Where a rollator's handlebar bends out of its post, the joint and the brake cable lie bare. Design the left half of a cover for it; the right half will be made to match yours.

The datum is on the handlebar's level axis, at the face of the brake housing, where the cover ends. The bar is 22 mm thick; it leaves the post 9.5 mm in front of the post's centre, and its axis bends back to level at 64 mm radius. The post is a 45 × 26 mm oval leaning back 7 degrees, and the centre of its top end is 61 mm in front of the datum and 54 below. A 9 mm socket for the cable reaches 12 mm forward from the housing, 23 mm below the bar's axis. From there the 5 mm cable turns down into the post at 32 mm radius and must not be pinched. Two round stubs of the housing, 11.6 mm thick, reach 20.5 mm forward of the datum, 38 and 57 mm below the bar's axis.

Hands knock against it, and a backrest clamp sliding up the post stops on its lower edge. 6,000 a year.

Split down the middle, the cover can close round a bar and cable that are already in place. Each half is a moulded shell in glass-filled nylon with 2.5 mm walls, 17 mm deep. That leaves about 1.5 mm beside the post, and the cable turns in the open space behind the bar.

Two arcs start in the post's direction; the upper one ends along the bar, the lower one still rises at 26 degrees where it meets the end face. It passes the housing's upper stub by only 0.4 mm, so the wall there can thicken only inward. The outer edges are rounded at 12 mm for the hands. At each end a rib about 2 mm thick fits closely round the bar or the post, so the shell sits without rattling. The lower one also backs the edge that the clamp meets.

An opening 22 mm long and 10 wide, half of it in each shell, lets the 9 mm cable socket in. One boss takes a 3.5 mm tapping screw from the other half. Draft of 1 degree frees it from the mould.

The model, in CadQuery:

```python
"""Elbow cover. x runs backward and z up; the brief's datum lies at (ELBOW_END, 0, BAR_Z), not at the origin."""

from math import atan2, cos, degrees, dist, radians, sin
import cadquery as cq

LEAN = 7
WAIST = (16, 538)  # zero of all heights along the upright
TUBE_D = 22
ROCKER_AT = (117, 822)
ROCKER_ARM = 23
PORT_X = 99
PORT_Z = ROCKER_AT[1] + ROCKER_ARM
PORT_R = 4.5
POST_DEEP = 45
POST_WIDE = 26
POST_SEAM = 268
POST_TOP = 278
BAR_Z = 868
ELBOW_END, ELBOW_HALF, ELBOW_WALL, ELBOW_SCREW = 111, 17, 2.5, (61, 825)


def toward(point, angle, length):
    return point[0] + length * cos(radians(angle)), point[1] + length * sin(radians(angle))


def on_upright(u, v):
    return toward(toward(WAIST, 90 - LEAN, v), -LEAN, u)


UPRIGHT = cq.Plane(cq.Location((WAIST[0], 0, WAIST[1]), (0, 1, 0), LEAN))


def arc_middle(start, end):
    """The middle of the arc that leaves start along the upright and runs to end."""
    chord = degrees(atan2(end[1] - start[1], end[0] - start[0]))
    angle = (90 - LEAN + chord) / 2
    return toward(start, angle, dist(start, end) / 2 / cos(radians(angle - chord)))


def elbow_body(wall=0):
    """The half on the -y side, from the parting; with wall, the room inside, which runs past the post's end."""
    front, back = POST_DEEP / 2 + 3 - wall, POST_DEEP / 2 + 3.5 - wall
    start, inner = on_upright(-front, POST_SEAM), on_upright(back, POST_SEAM)
    top, bottom = (ELBOW_END, BAR_Z + 18.5 - wall), (ELBOW_END, BAR_Z - 16 + wall)
    return (
        cq.Workplane("XZ")
        .moveTo(*start)
        .threePointArc(arc_middle(start, top), top)
        .lineTo(*bottom)
        .threePointArc(arc_middle(inner, bottom), inner)
        .close()
        .extrude(ELBOW_HALF - wall, taper=1)
        .faces("<Y")
        .edges("not %LINE")
        .fillet(12 - wall)
    )


def screw_cone(bottom_radius, top_radius, height):
    """A cone on the screw's axis, from the parting toward -y."""
    return cq.Workplane(
        obj=cq.Solid.makeCone(
            bottom_radius,
            top_radius,
            height,
            pnt=cq.Vector(ELBOW_SCREW[0], 0, ELBOW_SCREW[1]),
            dir=cq.Vector(0, -1, 0),
        )
    )


def elbow_room():
    end_rib = cq.Workplane("XZ").center(ELBOW_END, BAR_Z).rect(4, 60).extrude(20, taper=-1)
    post_rib = (
        cq.Workplane(UPRIGHT)
        .transformed(rotate=(90, 0, 0))
        .center(0, POST_SEAM)
        .rect(80, 4)
        .extrude(20, taper=-1)
    )
    post = (
        cq.Workplane(UPRIGHT)
        .workplane(offset=POST_SEAM - 5)
        .slot2D(POST_DEEP + 0.1, POST_WIDE + 0.1)
        .extrude(POST_TOP - POST_SEAM + 5.5)
    )
    tube = (
        cq.Workplane("YZ", origin=(ELBOW_END, 0, BAR_Z))
        .circle(TUBE_D / 2 + 0.05)
        .extrude(5, both=True)
    )
    port = (  # lets the brake cable in
        cq.Workplane(cq.Plane(cq.Location((PORT_X - 1, 0, PORT_Z), (0, 1, 0), -39)))
        .slot2D(22, 2 * PORT_R + 1)
        .extrude(4, both=True)
    )
    return (
        elbow_body(ELBOW_WALL)
        .cut(end_rib)
        .cut(post_rib)
        .cut(screw_cone(4.6, 5, 20))
        .union(post)
        .union(tube)
        .union(port)
    )


cover = elbow_body().cut(elbow_room())
cover = cover.cut(screw_cone(1.5, 1.36, 13.5))  # screwed from the far side

result = cover
```
